The output of a gripper's planetary stage, 5 N m at peak, passes through one piece from three planet pins to a crank. With z = 0 at the lower face of the output bearing (25 bore, 7 wide, inner ring 28.8 across), the planets' bearings (inner rings 5.6 across) end at z = -1.5 on a 9 mm radius at 45, 165 and 285°, held by 3.995 pins that reach 3.8 further up; a 4.4 mm sun pinion ends at z = -1.0 on the axis, and a fixed ring gear leaves 31.6 across. The crank fits over the top with a 25.03 bore, seats at z = 10.2 and brings four M3 screws at radius 6.75, at 0, 90, 180 and 270°, and a 2 mm dowel at radius 9.8 and 45°; 300 a year.

Each pin pushes with 5 / (3 × 0.009) = 185 N in a hole only 4.1 deep, so the carrier is 7075 aluminium, turned and then drilled from both ends.

The 24.98 body slides into the bearing by hand, so the planets can be turned into mesh by feel. Retaining compound then takes up the play. A flange 28.5 across and 1.2 thick stops against the inner ring and stays inside its 28.8.

The pin holes are 3.97, which makes a press fit. Round each stands a land 5.4 across and 0.3 high, so only the planet bearing's inner ring touches the carrier.

The body is 11.7 high overall. The M3 holes come down 6.2 and the pin holes go up 4.6 at full drill width, which leaves 0.9 between their levels. Drill points of 118° run 0.8 and 1.2 further, so their tips pass each other, but the nearest axes stand 3.0 apart, so about 0.7 of metal remains. An 8 mm hole on the axis clears the sun. The dowel fixes the crank's angle, and the body's top centres it.

The model, in CadQuery:

```python
"""Planet carrier, the same way up as in the gripper; z = 0 is the face of the lands, 1.5 below the output bearing's lower face."""

from math import cos, radians, sin
import cadquery as cq

LEAD = 0.4  # lead-in of the body's top
BOND_PLAY = 0.02
PITCH = {1.6: 0.35, 2: 0.4, 2.5: 0.45, 3: 0.5, 4: 0.7}
SQUARE = (0, 90, 180, 270)
DOWEL_D = 2
B6805 = (25, 37, 7, 28.8)
MODULE = 0.3
SUN_TEETH = 12
PLANET_TEETH = 48
ORBIT = MODULE * (SUN_TEETH + PLANET_TEETH) / 2
PLANET_ANGLES = (45, 165, 285)
PIN_HEAD_D = 5.4
PIN_HOLE = 3.97
LAND_H, CARRIER_FLANGE_D, CARRIER_FLANGE_H, CARRIER_H = 0.3, 28.5, 1.5, 11.7
SUN_ROOM_D = 8
CRANK_SCREW_R = 6.75
CRANK_DOWEL_R = 9.8


def polar(r, angle):
    return r * cos(radians(angle)), r * sin(radians(angle))


CRANK_SCREWS = [polar(CRANK_SCREW_R, a) for a in SQUARE]
CRANK_DOWEL = polar(CRANK_DOWEL_R, 45)
PLANETS = [polar(ORBIT, a) for a in PLANET_ANGLES]
CRANK_SCREW_DEPTH = (5.3, 6.2)
DOWEL_HOLE_DEPTH = 4
PIN_HOLE_DEPTH = 4.1
REAM_STOCK = 0.1
CARRIER_D = B6805[0] - BOND_PLAY


def sink(body, points, z, d, depth):
    """Flat-ended holes from height z, upwards for a positive depth."""
    holes = cq.Workplane("XY", origin=(0, 0, z)).pushPoints(points).circle(d / 2).extrude(depth)
    return body.cut(holes)


def tapped(body, points, z, d, depths):
    body = sink(body, points, z, d, -depths[0])
    return sink(body, points, z, d - PITCH[d], -depths[1])


def reamed(body, points, z, d, depth, way=-1):
    body = sink(body, points, z, d, way * depth)
    return sink(body, points, z, round(d - REAM_STOCK, 1), way * (depth + 0.5))


carrier = (
    cq.Workplane("XY", origin=(0, 0, LAND_H))
    .circle(CARRIER_FLANGE_D / 2)
    .extrude(CARRIER_FLANGE_H - LAND_H)
    .faces(">Z")
    .workplane()
    .circle(CARRIER_D / 2)
    .extrude(CARRIER_H - CARRIER_FLANGE_H)
    .faces(">Z")
    .edges()
    .chamfer(LEAD)
    .faces(">Z")
    .workplane()
    .hole(SUN_ROOM_D)
)
lands = cq.Workplane("XY").pushPoints(PLANETS).circle(PIN_HEAD_D / 2).extrude(LAND_H)
carrier = carrier.union(lands)
carrier = reamed(carrier, PLANETS, 0, PIN_HOLE, PIN_HOLE_DEPTH, way=1)
carrier = tapped(carrier, CRANK_SCREWS, CARRIER_H, 3, CRANK_SCREW_DEPTH)
carrier = reamed(carrier, [CRANK_DOWEL], CARRIER_H, DOWEL_D, DOWEL_HOLE_DEPTH)

result = carrier
```
